The skin over the upper side of a vehicle's frame has to leave room for a battery door, 524 mm wide, whose top edge is 356 mm above the floor and whose middle is the middle of the side. Neighbouring panels begin at ±753 mm, the skirts below end at height 217, and the top covers, flush at 400, stop 42 mm in from the skin's outer face. Behind it, 3 mm from that face, the frame has M6 threads at ±310 and ±720, height 238; at 380 to the right of the middle, seen from outside, heights 255 and 360; and on top, 25 mm in, at ±245 and ±720; 60 a year are wanted, and the door must come off while this skin stays on.

If the door is to come off alone, the skin must pass over it as an arch. I keep it in one piece, because two halves would put a seam above the door and leave two loose ends there.

It is 3 mm S235, laser-cut and folded back 40 mm along the top, 1,502 mm long and 219 to 400 high. The opening is 528 mm wide and ends at height 358, which gives the door 2 mm at its sides and top. Its corners have a radius of 6.

Above the door only 42 mm of face remain. Together with the fold that makes an angle section, stiff both ways, and two of the four top screws, at ±245, hold it close to the ends of the arch. Screws at ±310 hold the legs beside the opening. Every hole is 6.6 mm for M6, and the panel is powder coated.

CAD program (build123d, mm):

```python
"""Door panel. The left side's long panel arches over the battery's door.
Drawn on its outer face (z = 0): x runs to the right from the side's middle, seen from outside, and y is the height above the floor."""

from build123d import *

TOP = 400
SKIN, BEND_R, SEAM = 3, 4, 2  # panel sheet, its inner bend radius, gap between panels
BAND_Z, BAND_FLANGE = 219, 40  # lower edge and top flange of the yellow panels
SEAM_Y = 752
LONG_SCREWS = (-720, -245, 245, 720)
BAND_ROW = 238
FLANGE_ROW = 25
BAND_SCREWS = ((-245, 360), (380, 360), (380, 255))
DOOR_W = 524
DOOR_HEAD = 356
DOOR_POST = 310
GROOVE = (322, 370)
LAMP_Z = sum(GROOVE) / 2
LONG_LAMP = 300
LENS_H = 38
LAMP_NECK = 12
LAMP_SCREW_IN = 7
CLEAR = {3: 3.4, 4: 4.5, 5: 5.5, 6: 6.6, 8: 9, 10: 11, 12: 13.5, 16: 17.5, 20: 22}
CUT = Mode.SUBTRACT
UP = (0, 0, 1)
RIGHT = (1, 0, 0)
LEFT = (-1, 0, 0)
AFT = (0, 1, 0)


def facing(point, way):
    """A place whose z points that way; its x lies level, and its y points up where it can."""
    return Plane(point, x_dir=RIGHT if way[2] else (-way[1], way[0], 0), z_dir=way).location


def pair(pitch, centre=(0, 0)):
    return [(centre[0] + i * pitch / 2, centre[1]) for i in (-1, 1)]


def area(u0, u1, v0, v1, radius=0, mode=Mode.ADD):
    with Locations(((u0 + u1) / 2, (v0 + v1) / 2)):
        if radius:
            RectangleRounded(abs(u1 - u0), abs(v1 - v0), radius, mode=mode)
        else:
            Rectangle(abs(u1 - u0), abs(v1 - v0), mode=mode)


def barrel(d, z0, z1, mode=Mode.ADD):
    with Locations((0, 0, (z0 + z1) / 2)):
        Cylinder(d / 2, abs(z1 - z0), mode=mode)


def bored(d, depth, places):
    with Locations(*places):
        barrel(d, -depth, 0, CUT)


def level(spots, z, way=UP):
    return [facing((u, v, z), way) for u, v in spots]


def folded(points, thickness, radius, plane):
    """The section of a folded sheet: one face runs through the points, the metal lies to their left. radius is the inner one."""
    line = [Vector(*p) for p in points]
    ways = [(b - a).normalized() for a, b in zip(line, line[1:])]
    normals = [Vector(-w.Y, w.X) for w in ways]
    other = [p + (m + n) * (thickness / (1 + m.dot(n))) for p, m, n in zip(line, [normals[0], *normals], [*normals, normals[-1]])]
    with BuildSketch(plane) as section:
        with BuildLine():
            Polyline(*line, *reversed(other), close=True)
        make_face()
        for k in range(1, len(line) - 1):
            outer, inner = (line[k], other[k]) if ways[k - 1].cross(ways[k]).Z > 0 else (other[k], line[k])
            fillet(section.vertices().sort_by_distance(outer)[0], radius + thickness)
            fillet(section.vertices().sort_by_distance(inner)[0], radius)
    return section.sketch


def lamp_opening(length, centre):
    """The window and the two M3 holes of a light strip, in a sketch."""
    with Locations(centre):
        RectangleRounded(length - 2 * LAMP_NECK + 1, LENS_H + 3, 2)
        with Locations(*pair(length - 2 * LAMP_SCREW_IN)):
            Circle(1.5)


def flanged(u0, u1, low, top, flange, thickness=SKIN):
    """A panel with its top edge folded back."""
    section = folded([(0, low), (0, top), (-flange, top)], thickness, BEND_R, Plane((u1, 0, 0), x_dir=UP, z_dir=LEFT))
    extrude(section, u1 - u0, dir=LEFT)


def band_panel(length, screws, lamp=None, more=()):
    with BuildPart() as panel:
        flanged(-length / 2, length / 2, BAND_Z, TOP, BAND_FLANGE)
        bored(CLEAR[6], SKIN, level([*((u, BAND_ROW) for u in screws), *more], 0))
        bored(CLEAR[6], SKIN, [facing((u, TOP, -FLANGE_ROW), AFT) for u in screws])
        if lamp:
            with BuildSketch():
                lamp_opening(LONG_LAMP, (lamp, LAMP_Z))
            extrude(amount=-SKIN, mode=CUT)
    return panel.part


with BuildPart() as panel:
    add(band_panel(2 * SEAM_Y - SEAM, LONG_SCREWS, more=[*pair(2 * DOOR_POST, (0, BAND_ROW)), *BAND_SCREWS[1:]]))
    with BuildSketch():
        area(-DOOR_W / 2 - SEAM, DOOR_W / 2 + SEAM, 0, DOOR_HEAD + SEAM, 6)
    extrude(amount=-SKIN, mode=CUT)

result = panel.part
```
